Hoses that feed a hanging robot arm are held by a guide block, which turns with the arm's first joint. Please design what carries the block.

Datum: a point in the plane of the vertical pad on the turning housing, 28 mm above the pad's two M8 holes, which are 40 mm apart and level. The pad is 80 mm wide and reaches from 6 to 50 mm below the datum. Out means square away from its face.

The block's underside lies 201 mm below the datum. It is 220 mm long in the outward direction and 120 mm wide, and has M8 threads from below at 200 and 300 mm out. A fixed housing passes just above the datum level as the joint swings through ±170°, so stay below it.

The hoses pass through the block 200 and 300 mm out, 53 mm above its underside, and pull with up to 300 N in any direction, mostly down. Welding spatter lands here. We need 18 a year.

Two flat faces, one upright and one level, have to be joined across 200 mm of drop. A single strip of S235, 8 × 70 mm, folded twice, does it without a weld.

It starts 6 mm below the datum, clear of the fixed housing, and runs down the pad. An oblique leg at about 45° then leads to the level end, which reaches 330 mm out and whose top is the block's seat. The slope is shorter than a square corner would be and keeps the folds open, with an inside radius of 12 mm.

The strip is weakest through the upper screw holes, where 52 mm of width remains. A pull straight down at the outer hose acts 296 mm away: 300 N × 0.296 m = 89 N·m over 555 mm³ is 160 MPa, and the worst slanting pull brings 173, against a yield of 235.

All four holes are 9 mm and drilled in a jig after folding, so the bends' scatter doesn't move them.

The part in build123d (millimetres):

```python
"""Guide arm. The origin is the brief's datum; y points up, and -x points out."""

from build123d import *

SIDES = (-1, 1)


def grid(xs, ys):
    return [(x, y) for x in xs for y in ys]


def spaced(pitch, count, middle=0.0):
    return [middle + pitch * (k - (count - 1) / 2) for k in range(count)]


CLEAR = {3: 3.4, 4: 4.5, 5: 5.5, 6: 6.6, 8: 9, 10: 11, 12: 13.5, 16: 17.5, 20: 22, 24: 26}
GUIDE_BOLTS = grid(spaced(40, 2), [-28])
GUIDE_ARM = [(-4, -6), (-4, -80), (-130, -205), (-330, -205)]
GUIDE_STRIP = (8, 70)
HIGH = (Align.CENTER, Align.CENTER, Align.MAX)
X, Y, Z = Vector(1, 0, 0), Vector(0, 1, 0), Vector(0, 0, 1)


def on(origin, z=Z, x=None):
    """A place: its origin, and the ways that its z and x point."""
    return Plane(origin, x_dir=x or (Y if abs(Vector(z).normalized().X) > 0.9 else X), z_dir=z).location


def holes(spots, d, depth=None, face=Location()):
    """Plain holes that go down from a face, or right through."""
    with Locations(face), Locations(*spots):
        if depth:
            Cylinder(d / 2, depth, align=HIGH, mode=Mode.SUBTRACT)
        else:
            Hole(d / 2)


def bend_radius(thick):
    return thick if thick < 6 else 1.5 * thick


def strip(middle, wide):
    """A band of even width along a line of straights and arcs."""
    with BuildSketch() as band:
        for edge in middle.edges():
            left, right = ([edge @ t + (edge % t).cross(Z) * (s * wide / 2) for t in (0, 0.5, 1)] for s in SIDES)
            with BuildLine():
                for side in (left, right):
                    Line(side[0], side[2]) if edge.geom_type == GeomType.LINE else ThreePointArc(*side)
                Line(left[0], right[0])
                Line(left[2], right[2])
            make_face()
    return band.sketch


def folded(line, thick, long):
    """Sheet folded along z, about z = 0; line runs through the middle of its thickness."""
    with BuildLine() as middle:
        FilletPolyline(*line, radius=bend_radius(thick) + thick / 2)
    with BuildPart() as part:
        extrude(strip(middle.line, thick), long / 2, Z, both=True)
    return part.part


GUIDE_SCREWS = grid((-200, -300), [0])

with BuildPart() as part:
    add(folded(GUIDE_ARM, *GUIDE_STRIP))
    holes([(z, y) for y, z in GUIDE_BOLTS], CLEAR[8], 8, on((0, 0, 0), X))
    holes(GUIDE_SCREWS, CLEAR[8], face=on((0, 0, 0), -Y))

result = part.part
```
